- Job: the cold cylinder of a helium refrigerator. A displacer moves 25 mm in it, and its seal rings run on a bore of 24.0 mm.
- Upper end, at about 70 K: enters a steel hub, 31 mm outside, by 5.5 mm.
- Lower end, at about 15 K: enters a copper sleeve, 31 mm outside, by 35 mm.
- From socket floor to socket floor: 125.5 mm. Both sockets will be bored 0.05 mm over the part's outside, and both joints are permanent and helium-tight.
- Inside: helium at up to 2 MPa. Outside: high vacuum.
- Heat conducted to the cold end: at most 0.3 W.
- 600 a year.

Pressure asks for a thick wall and the heat limit for a thin one. Stainless 304 suits both: it conducts poorly in the cold, brazes well and does not leak.

Tube of 25.4 mm outside is sawn and faced to 125.5 mm. With the bore finished at 24 mm the wall is 0.7 mm. Hoop stress is 2 x 24 / (2 x 0.7) = 34 MPa, about a sixth of the annealed yield.

Between its sockets 85 mm of tube stands free. With a wall area of 54 mm² and a mean conductivity of about 5 W/m K, it leaks 5 x 54e-6 x 55 / 0.085 = 0.17 W, a little over half of what is allowed.

The outside stays plain. The bore is honed after brazing, since furnace heat can move so thin a tube and the seal rings need it round.

The model, in CadQuery:

```python
"""Second cylinder."""

import cadquery as cq

Z_FLOOR_1 = 206
BORE_2, CYLINDER_2_D, Z_FLOOR_2 = 24, 25.4, 76
STEP_T, STEP_HUB, STEP_SOCKET = 6, (31, 4), 5.5
CYLINDER_2_L = Z_FLOOR_1 - STEP_T - STEP_HUB[1] + STEP_SOCKET - Z_FLOOR_2

d = CYLINDER_2_D
bore = BORE_2
length = CYLINDER_2_L

result = cq.Workplane("XY").circle(d / 2).circle(bore / 2).extrude(length)
```
